A quadcopter's battery is strapped on top of a flat plate. It mustn't slide in a roll or rest on the screw heads. Design what lies between.

Datum: craft centre on the plate's upper face, y toward the tail. The plate is at least 39 mm wide from y = −40 to 55. Button heads, 5.7 mm across and 1.65 mm high, stand at (±16, −29) and (±16, 29). Battery leads come up through a slot that starts at y = 72. Keep the pad within the plate.

The pack weighs up to 430 g and presses with up to 38 N. Two straps pull it down. Sun, dust and wet grass are normal, and pilots change packs many times a day. Yearly need: 2,000.

Grip and weather decide the material: EPDM rubber, which stands sun and water. It is pressed in a mould that forms outline and texture in one go, and is stuck down with adhesive.

The thickness is 2 mm, so the pack rests 0.35 mm above the 1.65 mm screw heads. The pad is 39 mm wide, as much as the plate allows, and runs from y = −23.5 to 61.5. That keeps it behind the front heads and ahead of the lead slot. At y = 29.5 each side has a notch, which clears the head there by 0.4 mm.

The area is about 2,900 mm², of which some 1,000 mm² between the grooves touches the pack. There 38 N presses with only 0.04 MPa and hardly squeezes the rubber. Crossed V grooves, 0.3 mm deep at 1.5 mm pitch, roughen the top and give dust somewhere to go. They run at 45°, so the pack meets edges whether it slides forward or sideways.

CAD program (CadQuery, mm):

```python
"""Battery pad."""

import cadquery as cq

ARM_POST_Y = 29
PAD_EDGE = [(10.5, -23.5, 1.5), (19.5, -12.5, 2), (19.5, 16, 3), (12, ARM_POST_Y + 0.5, 2.5), (19.5, 39, 2), (19.5, 53, 2), (2, 61.5, 2)]
PAD_T, GRIP_PITCH, GRIP_DEPTH = 2, 1.5, 0.3


def rounded(corners):
    """A face through (x, y, radius) corners."""
    face = cq.Face.makeFromWires(cq.Wire.makePolygon([cq.Vector(x, y) for x, y, _ in corners], close=True))
    for x, y, r in corners:
        if r:
            corner = min(face.Vertices(), key=lambda v: (v.Center() - cq.Vector(x, y)).Length)
            face = face.fillet2D(r, [corner])
    return face


def both_sides(half):
    return rounded(half + [(-x, y, r) for x, y, r in reversed(half)])


pad = cq.Workplane("XY").add(both_sides(PAD_EDGE).outerWire()).toPending().extrude(PAD_T)

groove = [(0, -GRIP_DEPTH), (GRIP_DEPTH + 0.1, 0.1), (-GRIP_DEPTH - 0.1, 0.1), (0, -GRIP_DEPTH)]
grooves = (
    cq.Workplane("XZ", origin=(0, PAD_EDGE[-1][1], PAD_T))
    .placeSketch(cq.Sketch().rarray(GRIP_PITCH, 1, 2 * int(PAD_EDGE[-1][1] / GRIP_PITCH), 1).polygon(groove))
    .extrude(2 * PAD_EDGE[-1][1])
)
for turn in (45, -45):  # crossed grooves give the grip texture
    pad = pad.cut(grooves.rotate((0, 0, 0), (0, 0, 1), turn), clean=False)

result = pad
```
